Job: the floor that holds a drone's battery and, behind it, the electronics tray. 400 a year.

Datum: x from the centre plane, y aft from the wing's trailing edge, in mm. The floor lies on foam, which is recessed 2 deep under the strap and under the nuts for the electronics tray. Side plates stand at x ±121 and can be mortised 6 deep. The front bulkhead is 3 thick with its rear face at y -386, and can be notched at its foot.

The battery, 160 x 49 and 650 g, lies crosswise, centred at y -356.5, and may be set up to 6 further aft. Two strips of hook-and-loop tape, 25 wide at x ±45, hold it from below; a strap 20 x 1 goes round it and the floor. Launch pulls it aft with 64 N.

The electronics tray rests on top and takes M3 screws at x ±77, y -317 and -271. Screw heads hang below it within x ±60, behind y -320. Cooling air rises through the foam at x ±92, 32 wide, as far aft as y -375. At the same x a lamp board, 34 wide and 1.6 thick, stands against the bulkhead's rear face and reaches 1 below the floor's top.

The load has to go into the side plates, because foam would tear. A 4 mm birch plywood floor spans the body and enters each plate with two tenons, 34 and 23 mm long. At launch they see 64 N / (2 × 57 × 4 mm²) = 0.14 MPa. Two fingers, 24 mm wide, lock it to the front bulkhead.

It is laser-cut, since all its features go straight through.

The front part is a full floor for the battery. Behind y = -325 only two wings remain, each 51 mm wide. They carry the blind nuts for the electronics tray and leave the middle open for the screw heads that hang there.

The strap's slots are 3 mm wide and 28 mm long: the strap's 20 mm, the battery's 6 mm of travel, and 2 mm spare. Notches 36 mm wide in the front edge let the cooling air up and clear the lamp boards by 1 mm on each side. Three windows take out weight, and the middle one lies between the strips of tape, which keep their full seat.

The part in build123d (millimetres):

```python
"""Battery tray. A floor from side plate to side plate, tenoned into both and into the front bulkhead; two wings reach aft under the electronics tray."""

from build123d import *

BODY_W = 260
PLY, THICK_PLY = 3, 4  # front bulkhead; this floor
SIDE_T = 9
HALF_IN = BODY_W / 2 - SIDE_T
TENON_L = 5
ARCH_X = 92
FRONT_Y = -389  # front face of the front bulkhead
INLET_Y = -375  # rear end of the air inlets in the foam
WINDOW_R = 5
BATTERY = (160, 49, 36)
BATTERY_PAD = (140, 30, 5)
BATTERY_Y, BATTERY_TRAVEL = FRONT_Y + PLY + BATTERY_PAD[2] + BATTERY[1] / 2, 6
STRAP_W = 20
STRAP_SLOT = 3
BEARER_X, BEARER_W = 77, 14
FLOOR_TENON_YS = ((-366, -332), (-292, -269))  # of the battery tray, in the side plates
FLOOR_WINDOWS = ((90, 113, -345, -283), (-113, -90, -345, -283), (-30, 30, -374, -338))  # from and to x and y
FINGER_X, FINGER_W = 45, 24  # of the battery tray, in the front bulkhead
TRAY_Y = -294
TRAY_W = 58
TRAY_SCREWS = [(x, TRAY_Y + y) for x in (-BEARER_X, BEARER_X) for y in (-23, 23)]
LAMP_BOARD = (34, 24)
BLIND_NUT_D = 4.2


def rounded(*corners):
    """A polygon; a corner given as (x, y, r) is rounded."""
    with BuildSketch() as outline:
        Polygon(*[corner[:2] for corner in corners], align=None)
        for corner in corners:
            if len(corner) == 3:
                fillet(outline.vertices().sort_by_distance((*corner[:2], 0))[0], corner[2])
    return outline.sketch


def window(x0, x1, y0, y1, r):
    """A rectangle between two x and two y, with round corners."""
    with BuildSketch() as outline:
        with Locations(((x0 + x1) / 2, (y0 + y1) / 2)):
            RectangleRounded(abs(x1 - x0), abs(y1 - y0), r)
    return outline.sketch


inner, reach, inlet = BEARER_X - BEARER_W / 2, HALF_IN + TENON_L, LAMP_BOARD[0] / 2 + 1
front, back, end = FRONT_Y + PLY, TRAY_Y - TRAY_W / 2 - 2, TRAY_Y + TRAY_W / 2
side = [(HALF_IN, front), (HALF_IN, end), (inner, end, 3), (inner, back, 5)]
with BuildPart() as tray:
    with BuildSketch():
        add(rounded(*side, *[(-x, *rest) for x, *rest in reversed(side)]))
        for way in (-1, 1):
            with Locations((way * FINGER_X, front)):
                Rectangle(FINGER_W, 2 * PLY)
            for y0, y1 in FLOOR_TENON_YS:
                with Locations((way * HALF_IN, (y0 + y1) / 2)):
                    Rectangle(2 * (reach - HALF_IN), y1 - y0)
            add(window(way * ARCH_X - inlet, way * ARCH_X + inlet, FRONT_Y - 10, INLET_Y + 1, 2), mode=Mode.SUBTRACT)
            with Locations((way * (BATTERY[0] + STRAP_SLOT) / 2, BATTERY_Y + BATTERY_TRAVEL / 2)):
                RectangleRounded(STRAP_SLOT, STRAP_W + BATTERY_TRAVEL + 2, 0.8, mode=Mode.SUBTRACT)
        for sizes in FLOOR_WINDOWS:
            add(window(*sizes, WINDOW_R), mode=Mode.SUBTRACT)
        with Locations(*TRAY_SCREWS):
            Circle(BLIND_NUT_D / 2, mode=Mode.SUBTRACT)
    extrude(amount=THICK_PLY)

result = tray.part
```
